Two ball bearings carry the shaft of a drone's motor. A spacer between their inner rings must set the distance, so that clamping the rings doesn't load the balls.

Requirements:
- Distance between the inner rings: 18 mm.
- Inner rings: 20 mm bore, 27 mm outside. Nothing may touch the seals or outer rings.
- The shaft is 20.01 mm, with a 0.6 mm chamfer at its end. It is pushed in from above when bearings and spacer are already in the hub and nobody can reach the spacer.
- The hub's bore round the spacer is 36 mm and stands still, while the spacer turns with the shaft at up to 2,300 rpm.
- The clamping force is about 11 kN.

1,600 a year.

The spacer is a short strut whose ends must be parallel, so it is turned from bar. The tube is 25 mm outside, to stay on the inner rings, with a 20.25 mm bore that slides over the shaft. That leaves 169 mm², and 11 kN makes 65 MPa. 7075-T6 takes this with ease at little turning mass. It sits between the bearings' seals, so it is left bare.

Assembly shapes the rest. A plain tube could drop 5.5 mm sideways in the hub and block the shaft. A collar round the middle, 35.2 mm across and 2 mm thick, lets it drop by only 0.4 mm, and the shaft's 0.6 mm chamfer then picks it up. Once on the shaft, the collar clears the hub by at least 0.25 mm and turns free. As the collar is in the middle, the spacer fits either way round.

CAD program (CadQuery, mm):

```python
"""Bearing spacer."""

import cadquery as cq

MOUNT_TOP = 30
PLATE_T = 3
HUB_Z = MOUNT_TOP + PLATE_T
HUB_TOP = 75
BEARING = (20, 42, 12)
SPACER_BORE = 20.25
SPACER_COLLAR = (35.2, 2)  # keeps the spacer in line for the shaft

SPACER_L = HUB_TOP - HUB_Z - 2 * BEARING[2]


def bearing_spacer_profile():
    r, (collar, t) = BEARING[0] / 2 + 2.5, SPACER_COLLAR
    return [
        (r, 0),
        (r, (SPACER_L - t) / 2),
        (collar / 2, (SPACER_L - t) / 2),
        (collar / 2, (SPACER_L + t) / 2),
        (r, (SPACER_L + t) / 2),
        (r, SPACER_L),
    ]


profile = [(SPACER_BORE / 2, 0), *bearing_spacer_profile(), (SPACER_BORE / 2, SPACER_L)]

result = (
    cq.Workplane("XZ")
    .polyline(profile)
    .close()
    .revolve(360, (0, 0, 0), (0, 1, 0))
)
```
